A spur pair in a pallet shuttle's travel drive runs in grease between a steel bracket and this cover. Datum: the gear's axis at the bracket's joint face; (back, up), and depth away from the bracket, in mm.
- Gear at (0, 0): tip Ø70, bosses 26 deep, then a 25 × 52 × 15 bearing; the shaft goes on through with a Ø31 circlip.
- Pinion at (−58.0, 15.5): tip Ø58, shoulders 26 deep, then a 35 × 55 × 10 bearing; it ends there.
- Bracket: M6 threads at (37, −27), (24, 40), (−72, −28), (−98, 24); 6 × 30 dowels, half in each piece, at (−8, 50), (−48, −28).
- Bearing seats true to the dowels within 0.02.
- Tooth load: 3.5 kN peak.
- Room: floor at −39, deck at 73, frame wall at 61 back, coupling at depth 48.
- 300 a year, −25 °C.

The cover carries half the tooth load, about 1.7 kN, so aluminium is strong enough. I mill it from 6061 plate, with joint face, seats and dowel holes in one set-up; that is how the 0.02 is held.

Depth adds up from the gears: 26 for the room, 15 for the larger bearing and 3 for a lip behind it, so 44. The rooms have radii of 36 and 30, 1 mm outside the teeth. Under the gear only 2 mm of wall is left, because the floor is so near. The shaft leaves through a 44 mm hole, where the bearing's own seal keeps the grease in. The pinion's side stays closed, with a relief behind its end.

Aluminium shrinks more than the bearing: at −25 °C the 52 mm seat closes by about 0.03 mm. I accept that for the weight, but the bearing's free running needs a cold soak to prove it.

The part in FreeCAD (millimetres):

```python
"""Gear cover. Its joint face lies at z = 0, on the bracket."""

from math import cos, radians, sin, tan

import FreeCAD as App
import Part
from FreeCAD import Vector

SKIRT_Z = 7
BELLY_T = 4
FLOOR_Z = SKIRT_Z + BELLY_T
PLATE_TOP = 112
SHIM = 1
WHEEL_D = 100
AXLE_Z = WHEEL_D / 2
B6205 = (25, 52, 15, 33.6)
B6907 = (35, 55, 10, 41)
SEAT_D, BEARING_W = B6205[1:3]
LIP_D = 44
LIP = 3
LEAD = 0.5
MODULE = 2
TRAVEL_TEETH = 33
TRAVEL_PINION_TEETH = 27
MOTOR_RISE = 15
TRAVEL_CENTRES = MODULE * (TRAVEL_TEETH + TRAVEL_PINION_TEETH) / 2
MOTOR_AT = (-TRAVEL_CENTRES * cos(radians(MOTOR_RISE)), TRAVEL_CENTRES * sin(radians(MOTOR_RISE)))
BRACKET_REACH = 108
TRAVEL_ROOM = 26
TRAVEL_ROOM_RS = (36, 30)
GEAR_COVER_T, GEAR_COVER_BACK, PINION_RELIEF = TRAVEL_ROOM + BEARING_W + LIP, 48, (46, 2)
GEAR_COVER_SCREWS = [(37, -27), (24, 40), (-72, -28), (-98, 24)]
GEAR_COVER_DOWELS = [(-8, 50), (-48, -28)]
DOWEL = (6, 30)
DOWEL_DEPTH = DOWEL[1] / 2 + 0.5
CLEAR = {3: 3.4, 4: 4.5, 5: 5.5, 6: 6.6, 8: 9, 10: 11}
DRILL_POINT = 140


def blind_hole(at, size, depth, core, bottom):
    """Upwards from z = 0: the tapped or reamed length, the drilled hole beyond it, and the drill's point."""
    hole = Part.makeCylinder(size / 2, depth, Vector(*at, 0))
    drilled = Part.makeCylinder(core / 2, bottom, Vector(*at, 0))
    point = Part.makeCone(core / 2, 0, core / 2 / tan(radians(DRILL_POINT / 2)), Vector(*at, bottom))
    return hole.multiFuse([drilled, point]).removeSplitter()


def lead_in(at, diameter):
    return Part.makeCone(diameter / 2 + LEAD, diameter / 2, LEAD, Vector(*at, TRAVEL_ROOM))


def dowel_hole(at, diameter=DOWEL[0], depth=DOWEL_DEPTH):
    return blind_hole(at, diameter, depth, diameter - 0.3, depth + 2)


BRACKET_FOOT = FLOOR_Z + SHIM - AXLE_Z
GEAR_SEATS = [((0, 0), SEAT_D, BEARING_W), (MOTOR_AT, *B6907[1:3])]

back, foot, top = GEAR_COVER_BACK, BRACKET_FOOT, PLATE_TOP - AXLE_Z
cover = Part.makeBox(BRACKET_REACH + back, top - foot, GEAR_COVER_T, Vector(-BRACKET_REACH, foot, 0))
for x, y, radius in [(-BRACKET_REACH, foot, 5), (back, foot, 5), (back, top, 20), (-BRACKET_REACH, top, 30)]:
    middle = Vector(x, y, GEAR_COVER_T / 2)
    cover = cover.makeFillet(radius, [e for e in cover.Edges if e.CenterOfMass.distanceToPoint(middle) < 0.001])

for (at, diameter, depth), room_r in zip(GEAR_SEATS, TRAVEL_ROOM_RS):
    cover = cover.cut(Part.makeCylinder(room_r, TRAVEL_ROOM, Vector(*at, 0)))
    cover = cover.cut(Part.makeCylinder(diameter / 2, depth, Vector(*at, TRAVEL_ROOM)))
    cover = cover.cut(lead_in(at, diameter))
cover = cover.cut(
    Part.makeCylinder(PINION_RELIEF[0] / 2, TRAVEL_ROOM + B6907[2] + PINION_RELIEF[1], Vector(*MOTOR_AT, 0))
)
cover = cover.cut(Part.makeCylinder(LIP_D / 2, GEAR_COVER_T + 1))
for at in GEAR_COVER_SCREWS:
    cover = cover.cut(Part.makeCylinder(CLEAR[6] / 2, GEAR_COVER_T + 2, Vector(*at, -1)))
for at in GEAR_COVER_DOWELS:
    cover = cover.cut(dowel_hole(at))

result = cover.removeSplitter()
Part.show(result)
```
